We need the top cover of an outdoor drone. It comes off for every battery change, and a satellite receiver must see the sky through it.

Radii are from the body's axis, heights from the arms' plane. The body's crown is a dome of 419 mm outside radius with its top at 147, and the cover continues it flush. The opening is 419 mm across where its edge begins to round over, at 3.5 mm radius. The cover rests on the heads of three M4 nuts at radius 187, at 90°, 210° and 330°. They stand square to the dome, with their heads 1 mm below its surface. Washers of 5.5 mm bore lie round its screw holes.

A collar underneath plugs into the hatch's rubber seal and centres the cover; it goes on with about 25 N. The receiver's top is at height 112, out to radius 131. Showers, sun, -10 to +40 °C; 200 a year.

Metal would blind the receiver, so the cover is polycarbonate, which is also tough enough for daily handling. The 1 mm sheet fills exactly the depth between nut heads and surface. It is vacuum-formed over a dome, which makes the underside the accurate face. That is the face that rests on the nuts and takes the collar. It is then trimmed on a router and painted.

The shape is a plain spherical cap, 412 mm across and 54 mm deep. Its edge clears the rounded edge of the opening by about 0.8 mm, and its underside clears the receiver by about 13 mm.

The three holes are square to the dome, so the screws slant by 26.5° while the cover goes straight down. The seal, not the screws, decides where it sits. Both call for play, so the holes are 5.5 mm for M4, the same as the washers.

CAD program (CadQuery, mm):

```python
"""Lid."""

import math
import cadquery as cq

LID_WALL = 1.0
THROUGH = 6  # length of a hole through a skin
BELLY_R, SIDE_R, CROWN_ANGLE = 157, 105, 30
LID_D = 412
LID_SCREW_R, LID_SCREW_ANGLES = 187, (210, 330, 90)
LID_WASHER = (5.5, 12, 1)  # the lid's holes are as wide, so that the seal centres it and the slanting screws start


def sin(angle):
    return math.sin(math.radians(angle))


def cos(angle):
    return math.cos(math.radians(angle))


CROWN_R = BELLY_R / sin(CROWN_ANGLE) + SIDE_R
CROWN_Z = (SIDE_R - CROWN_R) * cos(CROWN_ANGLE)


def crown_point(radius, x):
    return (x, CROWN_Z + math.sqrt(radius**2 - x**2))


lid = (
    cq.Workplane("XZ")
    .moveTo(*crown_point(CROWN_R - LID_WALL, 0))
    .threePointArc(crown_point(CROWN_R - LID_WALL, LID_D / 4), crown_point(CROWN_R - LID_WALL, LID_D / 2))
    .lineTo(*crown_point(CROWN_R, LID_D / 2))
    .threePointArc(crown_point(CROWN_R, LID_D / 4), crown_point(CROWN_R, 0))
    .close()
    .revolve(360, (0, 0, 0), (0, 1, 0))
)

screw_hole = (
    cq.Workplane("XY", origin=(0, 0, CROWN_R))
    .circle(LID_WASHER[0] / 2)
    .extrude(THROUGH / 2, both=True)
    .rotate((0, 0, 0), (0, 1, 0), math.degrees(math.asin(LID_SCREW_R / CROWN_R)))
    .translate((0, 0, CROWN_Z))
)
for a in LID_SCREW_ANGLES:
    lid = lid.cut(screw_hole.rotate((0, 0, 0), (0, 0, 1), a))

result = lid
```
